The cable room in a robot's base opens downward through a 396 mm hole and needs a removable cover, 600 a year. The cover's seat lies 10 mm above the floor in a round recess 444 mm across, with six M6 threads on a 420 mm circle, the first 30° from the base's long axis, and a seal that holds the cover 2 mm off the seat. Screw heads 3.3 mm high must stay clear of the floor, and the joint must stand 1 m of water.

Height is scarce: 10 mm, less 2 mm of seal and 3.3 mm of screw head, leaves 4.7 mm for the cover and its clearance. A flat sheet of 3 mm keeps the heads 1.7 mm off the floor.

It is strong enough. One metre of water presses with 0.01 MPa. On a plate of 210 mm radius that merely rests on its edge that makes about 61 MPa and bows the middle inward by some 2 mm. The pressure also pushes the cover onto its seal.

S235 sheet, laser cut and powder coated, does this without any forming. The disc is 440 mm across its four short flats and 440.8 mm across the diagonals, which leaves 1.6 to 2 mm all round in the recess. Its six holes are 6.6 mm, so the screws start easily when the cover is fitted from below.

The model, in build123d:

```python
"""Belly cover. z = 0 is the face on the seal, 8 mm above the floor; z points down to the floor, and x lies along the base's long axis."""

import math
from typing import NamedTuple
from build123d import *

LEAD_IN = 0.8
PITCH = {3: 0.5, 4: 0.7, 5: 0.8, 6: 1, 8: 1.25, 10: 1.5, 12: 1.75, 16: 2, 18: 1.5}
TAP_DRILL = {3: 2.5, 4: 3.3, 5: 4.2, 6: 5, 8: 6.8, 10: 8.5, 12: 10.2, 16: 14, 18: 16.5}
CLEAR = {3: 3.4, 4: 4.5, 5: 5.5, 6: 6.6, 8: 9, 10: 11, 12: 13.5, 16: 17.5}
SHEET = 3
BELLY_D = 440
BELLY_PCD = 420
X = Vector(1, 0, 0)
Z = Vector(0, 0, 1)


def facing(at, up):
    """The plane through a point that looks along up; its x is the piece's x where that can be."""
    up = Vector(up).normalized()
    return Plane(Vector(at), X if abs(up.X) < 1e-6 else Z.cross(up), up)


def ring(at, up, pcd, count, first=None):
    """Points of a bolt circle, which straddles the x axis unless the first angle is given."""
    first = 180 / count if first is None else first
    return [facing(at, up).from_local_coords(X.rotate(Axis.Z, first + 360 * k / count) * (pcd / 2)) for k in range(count)]


def outline(corners, inset=0.0):
    """A closed wire through (x, y, radius) corners, drawn in by inset."""
    points = [Vector(x, y) for x, y, _ in corners]
    sense = math.copysign(1, sum(a.cross(b).Z for a, b in zip(points, points[1:] + points[:1])))
    bends = []
    for k, (_, _, radius) in enumerate(corners):
        here = points[k]
        back, on = (points[k - 1] - here).normalized(), (points[(k + 1) % len(points)] - here).normalized()
        half = math.radians(back.get_angle(on)) / 2
        if not radius:
            bends.append([here])
            continue
        centre = here + (back + on).normalized() * (radius / math.sin(half))
        size = radius - inset * sense * math.copysign(1, on.cross(back).Z)
        touch = [here + back * (radius / math.tan(half)), here, here + on * (radius / math.tan(half))]
        bends.append([centre + (p - centre).normalized() * size for p in touch])
    arcs = [Edge.make_three_point_arc(*bend) for bend in bends if len(bend) > 1]
    return Wire([Edge.make_line(a[-1], b[0]) for a, b in zip(bends, bends[1:] + bends[:1])] + arcs)


def oblong(x0, x1, y0, y1, radius=0):
    return [(x0, y0, radius), (x1, y0, radius), (x1, y1, radius), (x0, y1, radius)]


def prism(plane, corners, height):
    return Solid.extrude(plane * Face(outline(corners)), plane.z_dir * height)


def turned(profile, at=(0, 0, 0), up=Z):
    """A solid of revolution from (radius, height) points; a third number rounds that corner."""
    section = Plane.XZ * Face(outline([(*p, 0)[:3] for p in profile]))
    return Solid.revolve(section, 360, Axis.Z).transform_shape(facing(at, up).reverse_transform)


def rod(d, z0, z1, bore=0, at=(0, 0, 0), up=Z):
    return turned([(bore / 2, z0), (d / 2, z0), (d / 2, z1), (bore / 2, z1)], at, up)


def drilled_depth(cut):
    """How deep the full diameter of a blind hole's drill goes."""
    return cut.depth + {"tap": 3 * PITCH.get(cut.d, 0), "ream": 2}.get(cut.kind, 0)


def cutter(cut, at):
    """The room that a machined feature takes."""
    if isinstance(cut.d, tuple):
        return prism(facing(at, cut.up), oblong(-cut.d[0] / 2, cut.d[0] / 2, -cut.d[1] / 2, cut.d[1] / 2), cut.depth + 1)
    r, depth = cut.d / 2, abs(cut.depth)
    if cut.kind in ("face", "spot"):
        return rod(cut.d, 0, depth + 1, 0, at, cut.up)
    if cut.kind == "seat":
        return turned([(0, 0), (r + LEAD_IN, 0), (r, -LEAD_IN), (r, -depth), (0, -depth)], at, cut.up)
    if cut.kind == "spigot":
        return rod(cut.cored, -depth, 0, cut.d, at, cut.up)
    if cut.kind in ("pocket", "sink") or cut.depth < 0:
        return rod(cut.d, -depth, 0, 0, at, cut.up)
    core, end = {"tap": TAP_DRILL.get(cut.d, 0) / 2, "ream": r - 0.1}.get(cut.kind, r), drilled_depth(cut)
    step = [(r, -depth), (core, -depth)] if core < r else []
    return turned([(0, 0), (r, 0), *step, (core, -end), (0, -end - core * math.tan(math.radians(31)))], at, cut.up)


def cut_away(*shapes):
    for shape in shapes:
        add(shape, mode=Mode.SUBTRACT)


def machine(cuts):
    """Takes the features out of the piece that is being built."""
    for cut in cuts:
        cut_away([cutter(cut, at) for at in cut.spots])


def flat_piece(corners, thickness, holes=(), windows=(), cuts=()):
    """A piece of plate: its outline, (x, y, d) holes, windows and machined features."""
    with BuildPart() as plate:
        with BuildSketch():
            add(Face(outline(corners)))
            for window in windows:
                add(Face(outline(window)), mode=Mode.SUBTRACT)
            for x, y, d in holes:
                with Locations((x, y)):
                    Circle(d / 2, mode=Mode.SUBTRACT)
        extrude(amount=thickness, dir=Z)
        machine(cuts)
    return plate.part


class Blank(NamedTuple):
    corners: list
    thickness: float
    holes: list = []
    windows: list = []
    cuts: list = []


def centred(width, height, radius):
    return oblong(-width / 2, width / 2, -height / 2, height / 2, radius)


BELLY_BOLTS = [(p.X, p.Y) for p in ring((0, 0, 0), Z, BELLY_PCD, 6)]
BELLY_COVER = Blank(centred(BELLY_D, BELLY_D, BELLY_D / 2 - 1), SHEET, [(x, y, CLEAR[6]) for x, y in BELLY_BOLTS])

result = flat_piece(*BELLY_COVER)
```
